One side of the upright tail fin on a drone that flies at up to 45 m/s.

Datum: x forward from the firewall, z up from the floor, y = 0 the fin's middle plane; mm.
- Side area of the fin at least 0.09 m²; top at about z = 930, which is the whole drone's height.
- Stands on the fuselage's back, which rises from z = 550 at x = 0 to z = 606 at x = 465, and is bonded there.
- Bonded to its mirror image along y = 0.
- A 4 mm web stands between the two skins, from (x, z) = (210, 578) to (95, 850).
- Ahead, a removable hatch begins at a line from (470, 578) to (434, 800). The hatch carries a ridge about 45 wide at the back and 90 high, which the fin must continue.
- Side load about 100 N on the whole fin, 150 above the back.
- Rain and sun. 40 a year.

A fin split on its middle plane gives two open shells that leave a female tool freely, so I form each from polycarbonate sheet and rout its edges. The wall is 1.4 mm. Bare polycarbonate yellows and turns brittle in the sun, so the outside is painted grey, with a paint that does not craze it.

The fin leans with the rising back and reaches z = 930. Its chord shrinks from over 400 mm at the hatch seam to a rounded tip, for about 0.107 m² in all. The section is an aerofoil, 34 mm thick low down and 18 mm thick 270 mm up. The foot flares outwards, which widens the stance on the fuselage and meets the ridge on the hatch.

The skin is formed deeper than needed, then trimmed along the curve where it meets the back, with 0.09 mm left for glue. The front is cut 0.3 mm short of the hatch line, so the hatch lifts clear. The side load goes through the web and both skins into that bonded foot.

The model, in build123d:

```python
"""Left fin skin."""

import math
from bisect import bisect
from functools import cache
from itertools import pairwise
from typing import NamedTuple
from build123d import *

FIN_WALL = 1.4
BOND = 0.18  # glue line between shells, and round what is bonded into them
SEAM = 0.6  # gap at hatches, wing roots and saddles
EDGE = 0.7  # half the thickness of a trailing edge
LAND = 0.15  # half the width of the straight land where two half shells meet
BAY_R = 2.5
NOSE_X = 2826
FUSELAGE = [
    (-20, 76, 396, 548, 2.0, 2.0), (300, 105, 381, 586, 2.1, 2.3), (700, 142, 368, 633, 2.2, 2.8), (1100, 171, 362, 676, 2.3, 3.2),
    (1500, 190, 361, 707, 2.3, 3.2), (1900, 198, 363, 723, 2.3, 3.2), (2200, 195, 367, 712, 2.3, 3.2), (2450, 177, 373, 671, 2.2, 3.0),
    (2620, 146, 387, 619, 2.1, 2.7), (2730, 103, 409, 565, 2.1, 2.4), (2795, 55, 441, 517, 2.0, 2.2), (NOSE_X, 0, 478, 478, 2.0, 2.0),
]
WIDEST = 0.46  # of a section's height
SEAM_DRAFT = 1.5  # degrees, where two half shells meet
FIN_RAKE, FIN_FOOT = 6.3, 550
FIN = [
    (-30, 900, 22, 40), (-6, 850, 42, 29), (8, 770, 52, 22), (35, 620, 60, 17), (80, 490, 60, 15), (140, 395, 56, 13),
    (200, 325, 46, 11), (270, 245, 24, 9), (325, 175, 0, 7), (360, 105, -14, 5), (379, 30, -21, 2.2), (384, -8, -23, 0.9),
]
KEEL_Z = 400
VENTRAL = [(-5, 900, 57, 36), (30, 790, 46, 31), (60, 680, 36, 27), (100, 584, 24, 24), (160, 476, 6, 21), (225, 366, -13, 18), (290, 268, -33, 15), (400, 125, -66, 11)]


class Hatch(NamedTuple):
    name: str
    sill: float  # top of the coaming
    corners: tuple  # seen from the side: x, z, radius
    rail: tuple  # from x to x
    coaming: tuple  # from frame to frame
    width: float  # of the rail
    tongue_x: float


REAR_HATCH = Hatch("Rear", 577, ((434, 800, 0), (470, 578, 14), (1120, 578, 30), (1120, 800, 0)), (488, 1088), (446, 1130), 26, 1040)
PLATE = 3
HINGE_GAP = 4.5
END_GAP = 0.5
ROD = 66
SERVO = (40, 20, 38)
SERVO_SHAFT = 10
SERVO_WINDOW = (60, 96, 24)  # through which a servo and its arm are changed: chord, span, its middle from the rib
RUDDER_TOP, RUDDER_RAKE, RUDDER_LENGTH = (123, 320), 24.4, 315
SKID = 8  # pad under the ventral fin


def blend(rows, at):
    """The row at `at`, on curves through the rows that never overshoot. Between two rows that lie far apart the curves are straight."""
    steps = [b[0] - a[0] for a, b in zip(rows, rows[1:])]
    k = min(max(bisect([r[0] for r in rows], at) - 1, 0), len(steps) - 1)

    def rate(i, c):
        return (rows[i + 1][c] - rows[i][c]) / steps[i]

    def slope(i, c):
        if i in (0, len(steps)):
            return rate(min(i, len(steps) - 1), c)
        p, q, g, h = rate(i - 1, c), rate(i, c), steps[i - 1], steps[i]
        if max(g / h, h / g) > 8:
            return p if g > h else q
        return 3 * (g + h) / ((2 * h + g) / p + (h + 2 * g) / q) if p * q > 0 else 0

    t, h = (at - rows[k][0]) / steps[k], steps[k]
    return [(1 + 2 * t) * (1 - t) ** 2 * rows[k][c] + t * t * (3 - 2 * t) * rows[k + 1][c] + t * (1 - t) * h * ((1 - t) * slope(k, c) - t * slope(k + 1, c)) for c in range(1, len(rows[0]))]


def spaced(a, b, count):
    return [a + (b - a) * k / count for k in range(count + 1)]


def sunk(surface, s, u, wall):
    """The point (s, u) of a surface, moved in by the wall along its normal."""
    if not wall:
        return surface(s, u)
    e = 1e-4
    return surface(s, u) - (surface(s, u + e) - surface(s, u - e)).cross(surface(s + e, u) - surface(s - e, u)).normalized() * wall


def station(x, ends):
    """x as an angle that runs from one rounded end to the other."""
    return math.acos(1 - 2 * (x - ends[0]) / (ends[1] - ends[0]))


def hull(rows, ends, wall, count, start=None):
    """A body along x through rounded sections, closing at both ends; with a wall, the room inside it. From `start` on, if given."""
    table = [(station(r[0], ends), *r[1:]) for r in rows]

    def surface(s, u):
        half, low, high, above, below = blend(table, s)
        c, n = math.cos(u), math.sin(u)
        power, mid = above if n > 0 else below, low + WIDEST * (high - low)
        r = (abs(c) ** power + abs(n) ** power) ** (-1 / power)
        height = (high - mid if n > 0 else mid - low) - math.tan(math.radians(SEAM_DRAFT)) * half * abs(c) * n ** 8
        return Vector(ends[0] + (ends[1] - ends[0]) * (1 - math.cos(s)) / 2, half * r * c, mid + height * r * n)

    stations = spaced(0.025 if start is None else station(start, ends), math.pi - 0.02, count)
    angles = spaced(-math.pi / 2, math.pi / 2, 18)
    wires = []
    for s in stations:
        left = [sunk(surface, s, u, wall) for u in angles]
        if s in (stations[0], stations[-1]):
            left = [Vector(left[5].X, p.Y, p.Z) for p in left]
        left[0].Y = left[-1].Y = 0
        right = [Vector(p.X, -p.Y, p.Z) for p in left[::-1]]
        wires.append(Wire([Edge.make_spline(half, parameters=angles) for half in (left, right)]))
    return Solid.make_loft(wires)


def thickness(c):
    """Four-digit aerofoil: the share of the greatest height at the share c of the chord."""
    return 10 * (0.2969 * math.sqrt(c) - 0.126 * c - 0.3516 * c ** 2 + 0.2843 * c ** 3 - 0.1036 * c ** 4)


def foil_section(rows, y, wall, flat):
    """The aerofoil at y, or the room inside it; None where the skins leave no room."""
    sides = []
    for way in (1, -1):
        def surface(s, u):
            lead, trail, *heights = blend(rows, way * s)
            return Vector(lead + (trail - lead) * u * u, way * s, way * (heights[way < 0] * thickness(u * u) + EDGE * u * u))

        def clear(u):
            return way * sunk(surface, way * y, u, -wall).Z > LAND

        if not (clear(0.4) and clear(0.7)):
            return None
        span = []
        for end in (0.001, 1):
            inside, outside = 0.55, end
            for _ in range(20):
                u = (inside + outside) / 2
                inside, outside = (u, outside) if clear(u) else (inside, u)
            span.append(inside)
        points = [sunk(surface, way * y, u, -wall) for u in spaced(*span, 18)]
        sides.append(points)
    if flat:
        level = sum(p.Y for side in sides for p in side) / sum(map(len, sides))
        sides = [[Vector(p.X, level, p.Z) for p in side] for side in sides]
    upper, lower = sides
    return Wire([Edge.make_spline(upper, parameters=list(range(19))), Edge.make_line(upper[-1], lower[-1]),
                 Edge.make_spline(lower[::-1], parameters=list(range(19))), Edge.make_line(lower[0], upper[0])])


def foil(rows, runs, wall):
    """A wing or fin along y, or the room inside it: one loft for each run of stations."""
    stations = [y for y in dict.fromkeys(y for run in runs for y in run) if foil_section(rows, y, wall, False)]
    wires = {y: foil_section(rows, y, wall, y in (stations[0], stations[-1])) for y in stations}
    faces = [Face(wires[stations[0]]), Face(wires[stations[-1]])]
    for run in runs:
        faces += Shell.make_loft([wires[y] for y in run if y in wires]).faces()
    return Solid(Shell(faces)).fix()


@cache
def fuselage_body(wall=0):
    return hull(FUSELAGE, (-NOSE_X, NOSE_X), wall, 40, start=-15)


@cache
def fin_body(wall=0):
    rows = [(*r, r[3]) for r in FIN]
    knee, tip = FIN[5][0], FIN[-1][0]
    runs = [spaced(FIN[0][0] + wall, knee, 28), [knee + (tip - knee) * math.sin(a) for a in spaced(0, 1.46, 22)] + [tip]]
    return Pos(Z=FIN_FOOT) * Rot(Y=-FIN_RAKE) * Rot(X=90) * foil(rows, runs, wall)


@cache
def ventral_body(wall=0):
    rows = [(*r, r[3]) for r in VENTRAL]
    return Pos(Z=KEEL_Z) * Rot(X=-90) * foil(rows, [spaced(VENTRAL[0][0] + wall, KEEL_Z + wall, 26)], wall)


def block(x0=-4000, x1=4000, y0=-4000, y1=4000, z0=-4000, z1=4000):
    return Solid.make_box(x1 - x0, y1 - y0, z1 - z0, Plane((x0, y0, z0)))


def through(sketch, plane):
    """A cut that goes right through, square to a plane."""
    return [Solid.extrude(plane.offset(-1200) * face, plane.z_dir * 2400) for face in sketch.faces()]


def handed(piece, side):
    return piece if side > 0 else mirror(piece, Plane.XZ)


def root_cut(blank, fuselage, plane, outward=1):
    """What is cut from a skin, square to a plane, so that it stands on the fuselage. The skin reaches out along the plane's y, or against it."""
    foot = plane.to_local_coords(blank & max(fuselage.faces(), key=lambda face: face.bounding_box().max.Y))
    steps = [pair for edge in foot.edges() for pair in pairwise(edge.positions(spaced(0, 1, 150)))]
    first, last = min(a.X for a, _ in steps) + 0.3, max(a.X for a, _ in steps) - 0.3
    line = []
    for x in (first + (last - first) * (1 - math.cos(angle)) / 2 for angle in spaced(0, math.pi, 36)):
        reach = max(outward * (a.Y + (b.Y - a.Y) * (x - a.X) / (b.X - a.X)) for a, b in steps if (a.X - x) * (b.X - x) < 0)
        line.append(Vector(x, outward * (reach + BOND / 2)))
    ends = [line[0] + (line[0] - line[3]).normalized() * 40, line[-1] + (line[-1] - line[-4]).normalized() * 40]
    deep = outward * (min(outward * p.Y for p in ends) - 120)
    with BuildSketch() as cut:
        with BuildLine():
            Spline(ends[0], *line[1:-1], ends[1])
            Polyline(ends[0], (first - 200, ends[0].Y), (first - 200, deep), (last + 200, deep), (last + 200, ends[1].Y), ends[1])
        make_face()
    return cut.sketch


def hatch_outline(hatch, grow):
    with BuildSketch() as outline:
        Polygon(*[c[:2] for c in hatch.corners], align=None)
        for x, z, radius in hatch.corners:
            if radius:
                fillet(outline.vertices().sort_by_distance((x, z))[0], radius)
        offset(amount=grow, kind=Kind.INTERSECTION)
    return outline.sketch


def flap_cuts(place, length):
    """The bay of a control surface, in the plane of its hinge frame."""
    with BuildSketch() as bay:
        with Locations(place * Pos(HINGE_GAP - 100, (length + END_GAP) / 2)):
            RectangleRounded(200, length + END_GAP + PLATE, BAY_R)
    return bay.sketch


def servo_window(place, grow=0):
    chord, span, inboard = SERVO_WINDOW
    with BuildSketch() as window:
        with Locations(place * Pos(ROD + SERVO[0] / 2 - SERVO_SHAFT, -inboard)):
            RectangleRounded(chord + 2 * grow, span + 2 * grow, 8 + grow)
    return window.sketch


def rudder_plan():
    """The rudder's hinge frame, seen from the side."""
    return Pos(*RUDDER_TOP) * Rot(Z=-RUDDER_RAKE) * Rot(X=180)


@cache
def fin_blank(ventral):
    body = ventral_body if ventral else fin_body
    with BuildPart() as skin:
        add(body())
        add(body(FIN_WALL), mode=Mode.SUBTRACT)
        add(block(y0=BOND / 2, z0=SKID), mode=Mode.INTERSECT)
    return skin.part


@cache
def fin_root(ventral):
    return root_cut(fin_blank(ventral), fuselage_body(), Plane.XZ, -1 if ventral else 1)


def fin_cuts(ventral, side):
    if ventral:
        return [flap_cuts(rudder_plan(), RUDDER_LENGTH)] + ([servo_window(rudder_plan())] if side > 0 else [])
    return [hatch_outline(REAR_HATCH, SEAM / 2)]


ventral = False
side = 1

cuts = [through(cut, Plane.XZ) for cut in (fin_root(ventral), *fin_cuts(ventral, side))]
with BuildPart() as skin:
    add(fin_blank(ventral))
    for cut in cuts:
        add(cut, mode=Mode.SUBTRACT)

result = handed(skin.part, side)
```
